- A hand-fed version of this surface grinder would carry its elevating handwheel on the front of the base. Here a servo moves the head, so a closed round cap is to fill that place.
- It stands on a flat, painted cast-iron wall 22 mm thick, which can be reached from behind. No fastener should show from the front.
- Datum: the cap's centre on the wall. The flat ends 81 mm to the left and 75 mm to the right.
- A wiper plate on the same wall comes down to 65 mm above the centre, between 26 and 54 mm to the right. The saddle passes 75 mm above the centre.
- It carries no working load, but gets knocks, coolant and grit.
- 200 a year.

This cap only has to look finished, take knocks and hide its screws. I cast it in GJL-300, so it comes from the same kind of foundry as the base and takes the same paint.

It is 136 mm across at the wall, 116 mm at the front and 100 mm long. The taper lets the pattern draw. Solid, it would weigh 1.25 dm³ x 7.2 = 9.0 kg; cored out to a 7 mm wall it is about 0.46 dm³, or 3.3 kg.

A web across the hollow takes two M8 screws from behind, 35 mm above and below the centre, so the front stays closed. The web is 16 mm thick at the wall and thins to 8.6 mm toward the front, which lets the core be shaped with draft. Beside the threads it leaves more than 3 mm of iron. M8 x 35 screws pass the 22 mm wall and hold in 13 mm of thread. Only the rim and the web's foot are faced.

The model, in CadQuery:

```python
"""Blank cap. The origin is its centre on the wall; z points out of the wall, y up."""

import cadquery as cq

BASE_WALL = 22
BLANK_CAP_D, BLANK_CAP_L = (136, 116), 100
SCREW_D, SCREW_L = 8, 35
SCREW_SEATS = [(0, -35), (0, 35)]


def blank_cap_casting():
    foot, tip = (d / 2 for d in BLANK_CAP_D)
    wall = 7
    # a web for the screws
    web = (
        cq.Workplane("XZ")
        .polyline([(8, 0), (4, BLANK_CAP_L), (-4, BLANK_CAP_L), (-8, 0)])
        .close()
        .extrude(foot, both=True)
    )
    rooms = (
        cq.Workplane("YZ")
        .polyline([(0, 0), (foot - wall, 0), (tip - wall, BLANK_CAP_L - wall), (0, BLANK_CAP_L - wall)])
        .close()
        .revolve(360, (0, 0), (0, 1))
        .cut(web)
        .edges("not <Z")
        .fillet(4)
    )
    return (
        cq.Workplane("YZ")
        .polyline([(0, 0), (foot, 0), (tip, BLANK_CAP_L), (0, BLANK_CAP_L)])
        .close()
        .revolve(360, (0, 0), (0, 1))
        .edges(">Z")
        .fillet(4)
        .cut(rooms)
    )


# Tapped holes, at the major diameter
taps = (
    cq.Workplane("XY")
    .pushPoints(SCREW_SEATS)
    .circle(SCREW_D / 2)
    .extrude(SCREW_L + SCREW_D / 2 - BASE_WALL)
)

result = blank_cap_casting().cut(taps)
```
